Two legs carry our walking model, so we need 100 a year. Heights are in mm below the crankshaft's axis, sideways positions from the leg's mid-plane, outward positive.

- An eccentric, 9.7 across, circles at 2.4 and carries the leg. The left one has a cap on the same centre, 13 across, from +1.4 to +2.8.
- A fixed peg, 2.8 thick, at 13, from −1.55 to +2.65. The leg slides and swings on it.
- A fixed guide from 24 to 32: gap 2.8 wide, 12.2 long fore and aft.
- The foot's socket: 4.76 × 2.6 inside, with crush ribs that leave 4.36 fore and aft, floor 2.5 past the ankle. The ankle is 42.2 from the eccentric's centre and is crossed by a 1.2 mm thread-forming screw, which grips in the leg alone; the sole is 3.5 lower.
- Above 4.1, the leg must stay between −1.55 and +1.4.
- With the eccentric at its top, a 1.5 mm tool must pass through at 28.4.

If the foot catches, it pushes 8 N fore and aft, and the peg 24 N. Used dry.

The leg is a flat link, so it is printed flat in PLA, with the layers along it. It is 2.4 mm thick, 0.2 mm a side in the guide.

The eye is reamed to 10 mm. Below it a slot of 3.1 × 9.4 mm runs on the peg: the peg travels 4.8 mm of the 6.6 mm there is. A rim 2 mm high round the slot spreads the peg's load; it starts 6.9 mm below the eye's centre, so it stays under the 4.1 mm line and 0.4 mm clear of the left eccentric's cap.

The thigh, 12.2 mm wide, ends 20.5 mm below the eye, above the guide even at the bottom of the stroke. The 4.4 mm shank below it can swing inside the guide. With 8 N at the sole it sees 8 × 25.2 / (2.4 × 4.4² / 6) = 26 MPa there.

Its square end fits the socket and crushes the ribs by 0.02 mm a side. A 1.8 mm hole lets the tool through.

The model, in build123d:

```python
"""Leg. Origin: the eye's middle on the inner face; the ankle lies toward -y, the rim toward +z."""

import math
from build123d import *

RUN = 0.15  # play a side in the bearings, eyes and slots of the linkage
LEAD = 0.3  # lead-in chamfers
PILOT_D = 0.95
THROW = 2.4  # eccentricity
PEG_DROP = 13  # crankshaft to pegs
LEG_L = 42.2  # eye to ankle
ANKLE_H = 3.5  # ankle to sole
MOTOR_DROP = 15  # crankshaft to the gearbox's face
CRANK_ANGLE = 15  # the left throw points forward, so far above level
GEARBOX_L = 9
HIP_H = 8
GRUB_Z = 3.6
PEG_D = 2.8
ECCENTRIC_D = 9.7
LEG_T = 2.4
LEG_W = 12.2
THIGH_L, THIGH_R, SHANK_W, SHANK_R = 20.5, 3.4, 4.4, 0.4
SLOT_L, RIM_WALL, RIM_H = 9.4, 1.4, 2
TENON_L = 2.5  # the shank's square end, past the ankle
KEY_HOLE_D = 1.8  # lets the key through to the set screw when the left foot is at its highest
FOOT_L = 30


def sin(degrees):
    return math.sin(math.radians(degrees))


def cos(degrees):
    return math.cos(math.radians(degrees))


EYE_X, EYE_RISE = THROW * cos(CRANK_ANGLE), THROW * sin(CRANK_ANGLE)
LEFT_LEAN, RIGHT_LEAN = (math.degrees(math.atan(EYE_X / (PEG_DROP + rise))) for rise in (EYE_RISE, -EYE_RISE))
SHAFT_Z = EYE_RISE + (LEG_L + ANKLE_H) * cos(RIGHT_LEAN) + FOOT_L / 2 * sin(RIGHT_LEAN)
MOTOR_Z = SHAFT_Z - MOTOR_DROP
HIP_Z = MOTOR_Z - GEARBOX_L - HIP_H
EYE_D = ECCENTRIC_D + 2 * RUN
KEY_HOLE_DROP = THROW + SHAFT_Z - HIP_Z - GRUB_Z

slot_w = PEG_D + 2 * RUN
with BuildPart() as leg:
    with BuildSketch() as outline:
        Rectangle(LEG_W, THIGH_L, align=(Align.CENTER, Align.MAX))
        fillet(outline.vertices().group_by(Axis.Y)[0], THIGH_R)
        Circle(LEG_W / 2)
        Rectangle(SHANK_W, LEG_L + TENON_L, align=(Align.CENTER, Align.MAX))
        fillet(outline.vertices().group_by(Axis.Y)[1].sort_by_distance((0, -THIGH_L))[:2], SHANK_R)
    extrude(amount=LEG_T)
    chamfer(leg.edges().group_by(Axis.Y)[0], LEAD)
    with BuildSketch(Plane.XY.offset(LEG_T)):
        with Locations((0, -PEG_DROP)):
            SlotOverall(SLOT_L + 2 * RIM_WALL, slot_w + 2 * RIM_WALL, rotation=90)
    extrude(amount=RIM_H)
    with BuildSketch():
        with Locations((0, -PEG_DROP)):
            SlotOverall(SLOT_L, slot_w, rotation=90)
        with Locations((0, -LEG_L)):
            Circle(PILOT_D / 2)
        with Locations((0, -KEY_HOLE_DROP)):
            Circle(KEY_HOLE_D / 2)
    extrude(amount=LEG_T + RIM_H, mode=Mode.SUBTRACT)
    with Locations((0, 0, LEG_T)):  # the eye
        CounterSinkHole(EYE_D / 2, EYE_D / 2 + LEAD, LEG_T, 90)

result = leg.part
```
